Please design the head block of a small wooden robot. It is the figure's highest and largest piece, so weight here makes the toy tip.

All heights are from the body's top, which is 34 mm wide and 26 deep. The neck stands on it: a base 27 wide, 14 deep and 4.5 high, then a post 12 wide up to 13.5. A 3 x 24 mm steel pin runs front to back through the post at 9.5 mm, loose in the neck and held in the head. The head must rock on it 2.5 degrees each way, stop on the neck's base, and never touch the body. The pin must not show at the front.

Two domed nails are the eyes: 12.5 mm across, with 1.5 mm shanks 13 long, 21.6 apart, at 10.7 mm height. Nothing may rise above 36 mm. A palm may press down with 100 N. Yearly need: 2,000.

Pine keeps the weight down: about 27.6 cm³ at 0.5 g/cm³ is 14 g, where beech would be 19. The block is 40 x 28 x 28.5 mm, sawn from planed strip and milled, and hangs 1 mm above the body. Leaning 2.5 degrees, its lower edge drops 20 x sin 2.5 = 0.87 mm and still clears.

The mortise has two steps. The lower is 32 mm wide and 4.1 deep, and its ceiling comes down on the neck's base at full lean. The upper is 17.5 wide and clears the post by 1 mm on top. Both are wider than the neck needs, which keeps the cutter's 2.5 mm corners off it. The eye nails pass beside the narrow step, with 1.3 mm of wood between.

The pin goes into a 2.9 mm hole from behind, 25.5 deep, which leaves 1.6 mm of unbroken face beyond the drill's point. Its front seat carries 50 / (3 x 4.2) = 4 MPa under the palm. That is near pine's limit across the grain, so it gets a press test.

CAD program (build123d, mm):

```python
"""Head, upright with its face to -Y. Its z = 0 is its underside, 1 mm above the body's top; TORSO_Z, TORSO_TOP, HEAD_Z and ROCK_Z count from the floor."""

from math import cos, radians, sin
from build123d import *

HEAD_LEAN = 2.5
EASE = 0.3  # sanded edges
MOUTH = 0.4
CUTTER_R = 2.5  # corners of routed pockets
GROUND_GAP = 1.7
FOOT_H = 7.5
WAIST_GAP = 0.8  # the feet rise 0.25 at the ends of their swing
TORSO_H = 23
TORSO_Z = GROUND_GAP + FOOT_H + WAIST_GAP
TORSO_TOP = TORSO_Z + TORSO_H
HEAD_W, HEAD_D, HEAD_H, NECK_GAP = 40, 28, 28.5, 1
EYE_PITCH = 21.6
EYE_UP = 9.7
EYE_PILOT = 1.1
EYE_PILOT_L = 9
NECK_W = 27
NECK_D = 14
NECK_BASE = 4.5
POST_H = 13.5
ROCK_Z = 42.5
HEAD_PIN_L = 24
HEAD_PIN_SUNK = 1.5
HEAD_PIN_HOLE = 2.9
MORTISE_W, MORTISE_D, POST_ROOM_W = 32, NECK_D + 0.6, 17.5
HEAD_Z = TORSO_TOP + NECK_GAP
POST_ROOM_H = POST_H  # clears the post by the neck gap
MORTISE_H = ROCK_Z - HEAD_Z + (TORSO_TOP + NECK_BASE - ROCK_Z) * cos(radians(HEAD_LEAN)) + NECK_W / 2 * sin(radians(HEAD_LEAN))
ON_FLOOR = (Align.CENTER, Align.CENTER, Align.MIN)


def drill_shape(d, depth):
    """A blind hole that runs down from z = 0 and ends in the drill's point."""
    with BuildPart() as hole:
        with BuildSketch(Plane.XZ):
            Polygon((0, 0), (0, -depth - 0.3 * d), (d / 2, -depth), (d / 2, 0), align=None)
        revolve(axis=Axis.Z)
    return hole.part


def mouth(block):
    """The edges of the pocket in a block's underside."""
    return block.faces().sort_by(Axis.Z)[0].inner_wires()[0].edges()


with BuildPart() as head:
    Box(HEAD_W, HEAD_D, HEAD_H, align=ON_FLOOR)
    fillet(head.edges(), EASE)
    for width, depth in ((MORTISE_W, MORTISE_H), (POST_ROOM_W, POST_ROOM_H)):
        with BuildSketch():
            RectangleRounded(width, MORTISE_D, CUTTER_R)
        extrude(amount=depth, mode=Mode.SUBTRACT)
    chamfer(mouth(head), MOUTH)
    with Locations(Plane.XZ.offset(HEAD_D / 2)):
        with Locations((-EYE_PITCH / 2, EYE_UP), (EYE_PITCH / 2, EYE_UP)):
            add(drill_shape(EYE_PILOT, EYE_PILOT_L), mode=Mode.SUBTRACT)
    with Locations(Plane((0, HEAD_D / 2, ROCK_Z - HEAD_Z), z_dir=(0, 1, 0))):
        add(drill_shape(HEAD_PIN_HOLE, HEAD_PIN_SUNK + HEAD_PIN_L), mode=Mode.SUBTRACT)

result = head.part
```
